We need the piece that joins a robot car's wheel to its gearbox shaft. Measure in mm from the shaft's end, outwards positive.

The shaft is moulded acetal, 5.4 across with flats 3.7 apart over its last 8; both sizes shrink by 0.2 towards the end. The gearbox face is at −8.9. The wheel's inner face is at +4, and from there a hexagonal hole, 6.9 across flats and narrowing with 0.7° of draft, runs 13 through the wheel. A 2 mm screw on the axis clamps a cap on the wheel's outer face and bites into the shaft's end, so this piece must not stand out of the hole.

It passes 78 N mm when a child holds the wheel. The wheel should not rattle, and it must push on by hand and come off for repair. Make 20,000 a year.

The piece has a double-D socket at one end and a hexagon at the other. It is moulded in PA6, which is tough enough for repeated pushing on.

The barrel is 8.8 mm across and reaches back to −7.8, which leaves 1.1 mm to the gearbox. Its socket takes nearly the full length of the flats. At stall the flats carry about 78 / 2.6 = 30 N each, since the pressure peaks at their edges. The socket's floor rests on the shaft's end and the barrel's shoulder on the wheel, so the screw clamps through both.

The hexagon is 6.7 mm across and 12.6 long. It stops 0.4 mm short of the wheel's outer face, so the cap presses on the wheel alone. A 2.4 mm bore lets the screw through.

Moulded parts need 0.2 mm of play to go together, and that would rattle. Slim ribs, six in the socket and six on the hexagon, stand 0.03 mm proud of the fit and crush as the parts are pushed on.

The model, in CadQuery:

```python
"""Coupling. z = 0 is the shoulder under the wheel; the socket takes the TT shaft."""

import math
import cadquery as cq

TRACK = 152
GEARBOX_Y = 44.7
DRAFT = 0.7  # on all moulded walls, shaft ends and hexagons
SLIP = 0.2
SHAFT_D, SHAFT_FLATS, SHAFT_END, SHAFT_FLAT_L = 5.4, 3.7, 18.3, 8  # TT output shaft
INNER_WEB = (7.4, 9)
HEX_AF = 6.7
HEX_SOCKET = HEX_AF + SLIP
CENTRE_CLEAR = 2.4
COUPLING_D, COUPLING_L, COUPLING_HEX_L = 8.8, 11.8, 12.6
RIB_D, RIB_OFF, RIB_CRUSH = 1.2, 1.2, 0.03  # crush ribs, in pairs on the flats, make it a push fit on the shaft and in the wheel
WHEEL_OUT = TRACK / 2 - GEARBOX_Y
COUPLING_FLOOR = SHAFT_END - WHEEL_OUT + INNER_WEB[1]
TAPER = math.tan(math.radians(DRAFT))


def turned(*profile):
    """A solid of revolution about z from (radius, z) corners."""
    return cq.Workplane("XZ").polyline(profile).close().revolve(360, (0, 0, 0), (0, 1, 0))


def double_d(d, flats):
    """A circle with two flats that face y."""
    r, y = d / 2, flats / 2
    x = math.sqrt(r**2 - y**2)
    return (
        cq.Workplane("XY")
        .workplane(offset=-COUPLING_L)
        .moveTo(-x, -y)
        .lineTo(x, -y)
        .threePointArc((r, 0), (x, y))
        .lineTo(-x, y)
        .threePointArc((-r, 0), (-x, -y))
        .close()
    )


def crush_rib(root, tip):
    """Along z, drafted like the face that it presses on, with a lead-in at its tip."""
    r, nose = RIB_D / 2, math.copysign(1, tip - root)
    slim = r - TAPER * (abs(tip - root) - 1)
    return turned((0, root), (r, root), (slim, tip - nose), (slim - 0.2, tip), (0, tip))


shaft_round, shaft_flat = (size / 2 - TAPER * SHAFT_FLAT_L for size in (SHAFT_D, SHAFT_FLATS))  # at the socket's floor
sunk = RIB_D / 2 - RIB_CRUSH

coupling = (
    cq.Workplane("XY")
    .polygon(6, HEX_AF / math.cos(math.pi / 6))
    .extrude(COUPLING_HEX_L, taper=DRAFT)
    .faces(">Z")
    .edges()
    .chamfer(0.5)
    .union(turned((0, 0), (COUPLING_D / 2, 0), (COUPLING_D / 2, -1), (COUPLING_D / 2 - 0.2, -COUPLING_L), (0, -COUPLING_L)))
    .cut(double_d(SHAFT_D + SLIP, SHAFT_FLATS + SLIP).extrude(COUPLING_L + COUPLING_FLOOR, taper=DRAFT))
)
# the socket's mouth; the rim around it is far longer
coupling = coupling.faces("<Z").edges().filter(lambda e: e.Length() < COUPLING_D).chamfer(0.3)

shaft_rib = crush_rib(COUPLING_FLOOR, 0.5 - COUPLING_L)
for x in (-RIB_OFF, RIB_OFF):
    for y in (-shaft_flat - sunk, shaft_flat + sunk):
        coupling = coupling.union(shaft_rib.translate((x, y, 0)))
for x in (-shaft_round - sunk, shaft_round + sunk):
    coupling = coupling.union(shaft_rib.translate((x, 0, 0)))

wheel_rib = crush_rib(0, INNER_WEB[1] - 1)
for angle in (30, 150, 270):
    for y in (-RIB_OFF, RIB_OFF):
        rib = wheel_rib.translate((HEX_SOCKET / 2 - sunk, y, 0)).rotate((0, 0, 0), (0, 0, 1), angle)
        coupling = coupling.union(rib)

coupling = coupling.cut(
    turned((0, COUPLING_FLOOR), (CENTRE_CLEAR / 2, COUPLING_FLOOR), (CENTRE_CLEAR / 2 + 0.25, COUPLING_HEX_L), (0, COUPLING_HEX_L))
)

result = coupling
```
